Two suction tubes of a pool cleaner have to become one stream ahead of its turbine. This piece joins them, and it carries the hose's pull down to the tubes.

Measure from the tubes' ends, toward the turbine:
- Tubes: PVC, 30 mm outside, 27 mm bore, centres 44 mm apart, ending at 0.
- Turbine housing: ASA. Its face stands at 18 mm, and an oval tongue of 31.1 × 75.1 mm reaches back from it to 10 mm.
- Ball cover: two halves close round the piece. Their opening is an oval of 36.8 × 80.8 mm from 12.6 to 15.1 mm, then 42.8 × 86.8 mm up to the housing's face. The cover must not pull off toward the hose.

The hose pulls with 150 N, shared by the tubes. Inside, the water is up to 0.3 bar under the pool's pressure, and a 15 mm ball must pass. Make 30,000 a year for chlorinated water.

Both neighbours can be solvent-cemented, so the piece is ASA, which bonds to PVC and to the ASA housing without seals or screws. Injection moulding forms it between two tool halves: one makes the tube sockets, the other the chamber.

Each socket is 30.2 mm across and 14 mm deep. At 75 N a tube, the bond carries 75/(π × 30 × 14) = 0.06 MPa. The tubes stop on a 2.5 mm floor with 27 mm holes, so their bores run on without a step.

The oval chamber is 31.4 × 75.4 mm at its mouth, which leaves 0.15 mm of cement gap round the tongue. Chamfers lead the tubes and the tongue in.

A flange of 41.4 × 85.4 mm, 2.5 mm thick, stands at the mouth. It lies in the cover's wider recess, 0.4 mm from the lip behind it, so the cover can't come away toward the hose.

The model, in build123d:

```python
"""Junction. Joins the two tubes into one stream.

z points toward the turbine, with its origin on the rotor's axis: the tubes end at z = -56, and the housing's face stands at z = -38.
"""

import math
from build123d import *

HEAD_U = 548
WALL, DRAFT, LEAST_DRAFT = 2.5, 1, 0.6
REACH = 200  # of cuts that go right through
TUBE_D, TUBE_WALL, TUBE_V, TUBE_U, TUBE_L = 30, 1.5, 22, 102, 390
JUNCTION_SOCKET_L = 14
SOCKET_D = 30.2
PLENUM_R, JUNCTION_FLANGE_R, JUNCTION_END = 18.2, 20.7, -38
TUBE_END = TUBE_U + TUBE_L - HEAD_U


def tan(angle):
    return math.tan(math.radians(angle))


def lean(height, angle=LEAST_DRAFT):
    """How far a drafted wall leans over its height."""
    return abs(height) * tan(angle)


def turned(points):
    """The solid of revolution about z of a (radius, z) outline."""
    with BuildPart() as part:
        with BuildSketch(Plane.XZ):
            Polygon(*points, align=None)
        revolve(axis=Axis.Z)
    return part.part


def post(d, z0, z1, angle=LEAST_DRAFT):
    """A round post, d across at z0, that widens toward z1."""
    return turned([(0, z0), (d / 2, z0), (d / 2 + lean(z1 - z0, angle), z1), (0, z1)])


def oval(radius):
    """An outline round both tubes."""
    with BuildSketch() as sketch:
        SlotCenterToCenter(2 * TUBE_V, 2 * radius)
    return sketch.sketch


mouth, socket = TUBE_END - JUNCTION_SOCKET_L, SOCKET_D / 2 + WALL
with BuildPart() as junction:
    extrude(Plane.XY.offset(JUNCTION_END) * oval(PLENUM_R), amount=TUBE_END - JUNCTION_END, taper=LEAST_DRAFT)
    extrude(Plane.XY.offset(JUNCTION_END) * oval(JUNCTION_FLANGE_R), amount=-WALL)
    extrude(Plane.XY.offset(JUNCTION_END) * oval(PLENUM_R - WALL), amount=TUBE_END + WALL - JUNCTION_END, taper=LEAST_DRAFT, mode=Mode.SUBTRACT)
    with GridLocations(2 * TUBE_V, 0, 2, 1):
        add(post(2 * socket - 0.2, mouth, TUBE_END, DRAFT))
        add(post(SOCKET_D, TUBE_END, mouth), mode=Mode.SUBTRACT)
        Cylinder(TUBE_D / 2 - TUBE_WALL, REACH, mode=Mode.SUBTRACT)
    for end in (0, -1):  # lead-ins for the tubes and the housing's spigot
        chamfer([edge for face in junction.faces().group_by(Axis.Z)[end] for wire in face.inner_wires() for edge in wire.edges()], 0.7)

result = junction.part
```
